Two M3 cap screws hang a shoulder tube under an outrigger on a worn arm frame. We need something inside the shoulder tube for their heads to pull on, because its 1 mm walls would dish.

The tube is 36 x 14 mm inside. The screws stand 16 mm apart across its width, symmetrical about the middle, 19 mm from the open end. They enter through 6.5 mm holes in the lower wall and leave through 3.4 mm holes in the upper wall, which is the clamped one. Their heads are 5.5 mm across and 3 mm high. They must end up inside the tube, yet close to the lower wall for a hexagon key.

The loaded arm pitches the joint by 5 N m over a contact 38 mm long, so each screw is pulled by about 130 N beyond its tightening. The part goes in from the open end. Twenty a year.

The pull has to leave the middle of the thin wall, so the piece is a bar across the tube. It is 35.5 mm long in the 36 mm bore, and its ends press close to the narrow walls.

Two feet, 6 mm wide, reach 10 mm down from the upper wall. A 3 mm head then ends 13 mm down in a 14 mm bore: sunk, but within easy reach of a key.

Between the feet the bar is 4 mm deep and 6 mm thick. If it were held only at its ends, 130 N x 9.75 mm would give about 80 MPa there, well inside 6061-T6. Corners of 1 mm radius ease the change to the feet.

Laser cutting 6 mm plate gives the whole profile. The 3.4 mm screw holes run within the plate's thickness, so they are drilled from the edge afterwards.

CAD program (CadQuery, mm):

```python
"""Backing bar. Lies across the shoulder tube and clamps its upper wall, at y = 0, to the outrigger. Its two feet keep the screws' heads in a key's reach."""

import cadquery as cq

M3_HOLE = 3.4
TUBE_W = 38
TUBE_WALL = 1
PLUG_PLAY = 0.25
HEAD_SCREW_PITCH = 16
BACKING_T, BACKING_H, BACKING_SEAT, BACKING_R = 6, 4, 10, 1  # a bar on edge in the shoulder tube, with a seat for each screw's head
INSERT_SPAN = TUBE_W - 2 * (TUBE_WALL + PLUG_PLAY)  # the bar reaches from one narrow wall to the other, less a little play
HEAD_SCREWS = [k * HEAD_SCREW_PITCH / 2 for k in (-1, 1)]

result = (
    cq.Workplane("XY")
    .center(0, -BACKING_H / 2)
    .rect(INSERT_SPAN, BACKING_H)
    .extrude(BACKING_T)
    .union(
        cq.Workplane("XY")
        .pushPoints([(x, -BACKING_SEAT / 2) for x in HEAD_SCREWS])
        .rect(BACKING_T, BACKING_SEAT)
        .extrude(BACKING_T)
    )
    .edges("|Z").edges(">>Y[1]").edges("not(<X or >X)")
    .fillet(BACKING_R)
    .faces(">Y").workplane(origin=(0, 0, BACKING_T / 2))
    .pushPoints([(x, 0) for x in HEAD_SCREWS])
    .hole(M3_HOLE)
)
```
